Someone winds a trailer jack with this handle. It turns the screw through a yoke on top and folds down beside the body for the road.

The datum is the screw's axis at pivot height. The yoke's loop is a U, 13.1 mm wide and 28 mm long, running front to back from 10 mm in front to 18 mm behind. The handle must turn in it but not slide out. The yoke also has a rest 29 mm in front, for a part that falls to the left at 39°.

A knob spins on the outer end. It has a 13 mm bore, 35 mm long, sits on a 1 mm shim, and is held by a toothed push-on clip that must bite into the last 6 mm.

Everyday winding takes 29 N m and should need no more than 150 N; the worst case is 70 N m. Outdoors. We build 20,000 a year.

For 29 N m at 150 N the hand needs about 195 mm of radius. The arm puts the knob about 218 mm from the screw, so the push is 134 N.

One round bar of 12.7 mm fits the loop and makes pivot, slant, arm and spindle. At 70 N m it bends at 348 MPa where it leaves the yoke. That suits boron steel wire, headed and bent cold with a single 16 mm bend radius, then skin-hardened from pivot to arm and zinc plated. The spindle stays soft so that the clip's teeth can bite.

A 17 mm head at the back and a 3 mm spring pin in front keep the bar in the loop, with 0.5 mm of play at each end. The pin's hole stands upright, near the neutral line of the winding load. A second cross hole, on the spindle, takes the pin that carries the knob's shim.

The part in CadQuery (millimetres):

```python
"""Crank. The headed and bent bar: pivot, slant, arm and the knob's spindle."""

from math import cos, radians, sin
import cadquery as cq

BAR_D = 12.7
LOOP_FRONT, LOOP_BACK = -10, 18
HEAD_D, HEAD_H, END_PLAY = 17, 3, 0.5
BEND_R, ARM_OFFSET = 16, 29
SLANT_L, SLANT_ANGLE, ARM_L, GRIP_ANGLE = 43, 39, 170, 76
CRANK_PIN_D, CRANK_PIN_L = 3, 18
KNOB_AT = 55
KNOB_BOTTOM = -35
KNOB_SHIM_T = 1
SPINDLE_END = 6
GRIP = cq.Location(
    (-SLANT_L * cos(radians(SLANT_ANGLE)) - ARM_L, -ARM_OFFSET, -SLANT_L * sin(radians(SLANT_ANGLE))),
    (0, GRIP_ANGLE - 90, 0),
)
GRIP_L = KNOB_AT + SPINDLE_END
CRANK_PINS = [
    cq.Location((0, LOOP_FRONT - END_PLAY - CRANK_PIN_D / 2, 0)),
    GRIP * cq.Location((0, 0, KNOB_AT + KNOB_BOTTOM - KNOB_SHIM_T - CRANK_PIN_D / 2), (90, 0, 0)),
]

start, corner = (0, LOOP_BACK + END_PLAY, 0), cq.Vector(*GRIP.toTuple()[0])
end = cq.Vector(*(GRIP * cq.Location((0, 0, GRIP_L))).toTuple()[0])
path = cq.Wire.makePolygon(
    [cq.Vector(*start), cq.Vector(0, -ARM_OFFSET, 0), corner + cq.Vector(ARM_L, 0, 0), corner, end]
).fillet(BEND_R)

head = cq.Workplane("XZ", origin=start).circle(HEAD_D / 2).extrude(-HEAD_H)
crank = cq.Workplane("XZ", origin=start).circle(BAR_D / 2).sweep(path).union(head)

pin = cq.Workplane("XY").cylinder(CRANK_PIN_L, CRANK_PIN_D / 2).val()
for place in CRANK_PINS:
    crank = crank.cut(cq.Workplane(obj=pin.moved(place)))

result = crank
```
